The tilting head of a robot's wrist sits between two cheeks 66 mm apart. A reducer carries it at one cheek; this part is its pivot at the other. Distances run along the tilt axis from the wrist's centre.

The cheek's inner face is at 33 mm. It offers six M4 screws on a 62 mm circle and two 5 mm pins on the same circle. Counted anticlockwise from the forearm's axis, as seen from outside the cheek, the screws stand at 30° and every 60° from there, and the pins at 128° and 308°. The head carries a 35 × 47 × 7 ball bearing from 18 to 25 mm, and outside it a recess 73 mm across with its floor at 25 mm. The reducer alone locates the head along the axis, so the bearing must be free to float.

An 8 mm shaft turns through the middle. A gear in the cheek needs a clear circle of 30 mm from 30 mm outward. The head goes in with this part already inside it, so it must be able to sink 0.5 mm. Radial load 1.5 kN, slow swinging, greased. 60 a year.

Everything here is round, so I turn it, from steel C45. The bearing presses on the journal with only 1,500 / (35 × 7) = 6 MPa, so 6061 would be strong enough and lighter, but it would grip the bearing in a warm wrist.

The journal is 35 mm, a hundredth under size, and has no shoulder against the bearing. The part can therefore slide, which gives two things at once. Pushed home, it sinks half a millimetre and lets the head between the cheeks; the cheek's screws then draw it out against their face. In use the bearing floats, so that the reducer alone sets the head's place.

That is why the journal is steel. For each degree an aluminium one outgrows the bearing's steel ring by 35 × (23 − 12) × 10⁻⁶ = 0.0004 mm, so the hundredth is gone at 26 degrees over the workshop's 20 °C, and motors and gears can warm the wrist that far. C45 grows with the ring and keeps the hundredth. The part weighs 0.26 kg, about 0.17 kg more than in aluminium. Grease keeps off rust, since 5 µm of zinc on the journal would use up the hundredth.

A flange 72 mm across and 7.5 mm thick lies in the head's recess with half a millimetre free all round and below. It has six M4 threads right through and two reamed holes, so the pins and not the screws hold its centre. The middle is bored to 14 mm for the shaft and opened to 30 mm over the last 3 mm for the gear.

The model, in CadQuery:

```python
"""Trunnion."""

import math
import cadquery as cq

LEAD_IN = 0.5  # chamfer on seats and spigots
SLIP = 0.01  # of the ring that goes on last, H6 or g5, so that no bearing is pressed through its balls

CHEEK_IN = 33
CHEEK_OUT = 50
SHAFT_Y = (CHEEK_IN + CHEEK_OUT) / 2
GEAR_ROOM = 30
MITRE_BACK = 11.5
TRUNNION_BEARING = (35, 47, 7)
TRUNNION_FLOAT = 0.5
CARRIER_TOP = 18
TRUNNION_D = 72
CHEEK_PCD = 62
TRUNNION_SEAT = CARRIER_TOP + TRUNNION_BEARING[2]
CHEEK_DOWELS_AT = 128
SCREW_D = 4
DOWEL_D, DOWEL_DEEP = 5, 5
DOWEL_PILOT = 4.8  # diameter of the drill that goes first
DOWEL_LEAD = 0.5  # how much deeper than the reamer the drill goes
BORE_R = 7

JOURNAL_R = (TRUNNION_BEARING[0] - SLIP) / 2  # in steel C45, unplated, so that the slip lasts in a warm wrist
TRUNNION_FACE = TRUNNION_SEAT + TRUNNION_FLOAT

journal = (
    cq.Workplane("XY", origin=(0, 0, CARRIER_TOP))
    .circle(JOURNAL_R)
    .extrude(TRUNNION_FACE - CARRIER_TOP)
    .faces("<Z")
    .edges()
    .chamfer(LEAD_IN)
)
flange = (
    cq.Workplane("XY", origin=(0, 0, TRUNNION_FACE))
    .circle(TRUNNION_D / 2)
    .extrude(CHEEK_IN - TRUNNION_FACE)
    .edges("%CIRCLE")
    .chamfer(LEAD_IN)
)

# bore, room for the gear and tapped holes for the screws
result = (
    flange.union(journal)
    .copyWorkplane(cq.Workplane("XY", origin=(0, 0, CHEEK_IN)))
    .circle(BORE_R)
    .cutBlind(CARRIER_TOP - CHEEK_IN)
    .copyWorkplane(cq.Workplane("XY", origin=(0, 0, CHEEK_IN)))
    .circle(GEAR_ROOM / 2)
    .cutBlind(SHAFT_Y - MITRE_BACK - CHEEK_IN)
    .copyWorkplane(cq.Workplane("XY", origin=(0, 0, CHEEK_IN)))
    .polarArray(CHEEK_PCD / 2, 30, 360, 6)
    .circle(SCREW_D / 2)
    .cutBlind(TRUNNION_FACE - CHEEK_IN)
)

# reamed dowel holes, with the drill's point at the bottom
reach = DOWEL_DEEP + DOWEL_LEAD
dowel_hole = (
    cq.Workplane("XZ")
    .polyline([
        (0, 0),
        (DOWEL_D / 2, 0),
        (DOWEL_D / 2, -DOWEL_DEEP),
        (DOWEL_PILOT / 2, -DOWEL_DEEP),
        (DOWEL_PILOT / 2, -reach),
        (0, -reach - 0.3 * DOWEL_PILOT),
    ])
    .close()
    .revolve(360, (0, 0, 0), (0, 1, 0))
)
for angle in (CHEEK_DOWELS_AT, CHEEK_DOWELS_AT + 180):
    x = CHEEK_PCD / 2 * math.cos(math.radians(angle))
    y = CHEEK_PCD / 2 * math.sin(math.radians(angle))
    result = result.cut(dowel_hole.translate((x, y, CHEEK_IN)))
```
